Hose connection for a circulating bath; each bath has one for supply and one for return.

Measure from the end of the bath's own tube, positive outward. That tube is 304, 9.525 mm outside and 7.5 mm inside, and the joint to it must never leak.

The customer's hose has a 10 mm bore and is held by a clip. A rubber grommet in the hood, with an 11 mm bore, surrounds the part from -3.5 to +8.2 mm; the hose starts beyond it. For service the hood is lifted off over the part by a slot 11.8 mm wide. Nothing may reach further out than 35 mm, because the unit stands in a narrow bay.

Water or glycol at 8 L/min and 0.2 bar, -15 to +100 °C. That makes 3,000 pieces a year.

The hood's slot caps the diameter at 11.8 mm, but only where the hood's wall passes, inside the grommet's length. Further out a taller barb would clear the hood, yet the grommet has to slide over it and the low pressure doesn't call for one. I make the whole body 11.4 mm: a 10 mm hose stretches by 14 percent over it, and the grommet closes on it too.

At 0.2 bar the liquid pushes the hose off with only 0.02 × 102 mm² = 2 N. Two grooves, 1.1 mm wide and 0.6 mm deep, give the clipped hose enough to bite on. The tip tapers to 10 mm so that the hose starts easily.

The part is 34 mm long. Four millimetres overlap the tube and 30 mm stand beyond its end, which leaves nearly 22 mm for the hose outside the grommet.

A 9.6 mm socket, 4 mm deep, centres the tube for welding. Its wall is 0.9 mm, close to the tube's 1 mm, so both heat alike. The 7.5 mm bore continues the tube's without a step.

Turned from 304 bar, like the tube it is welded to.

The part in FreeCAD (millimetres):

```python
"""Nozzle. z points outward from the socket's open end; the bath's tube ends at z = 4."""

import FreeCAD as App
import Part
from FreeCAD import Vector

NOZZLE_L = 34
NOZZLE_D = 11.4
NOZZLE_BORE = 7.5
NOZZLE_SEAT, NOZZLE_SOCKET = 9.6, 4

GROOVE_D, GROOVE_W = 10.2, 1.1
NOZZLE_GROOVES = (NOZZLE_L - 10.5, NOZZLE_L - 6)


def make_ring(bore, d, high, z):
    ring = Part.makeCylinder(d / 2, high, Vector(0, 0, z))
    return ring.cut(Part.makeCylinder(bore / 2, high, Vector(0, 0, z)))


nozzle = Part.makeCylinder(NOZZLE_D / 2, NOZZLE_L - 1.5)
tip = Part.makeCone(NOZZLE_D / 2, NOZZLE_D / 2 - 0.7, 1.5, Vector(0, 0, NOZZLE_L - 1.5))
nozzle = nozzle.fuse(tip).removeSplitter()
nozzle = nozzle.cut(Part.makeCylinder(NOZZLE_BORE / 2, NOZZLE_L))
for z in NOZZLE_GROOVES:
    nozzle = nozzle.cut(make_ring(GROOVE_D, NOZZLE_D + 1, GROOVE_W, z))
nozzle = nozzle.cut(Part.makeCylinder(NOZZLE_SEAT / 2, NOZZLE_SOCKET))

result = nozzle
Part.show(result)
```
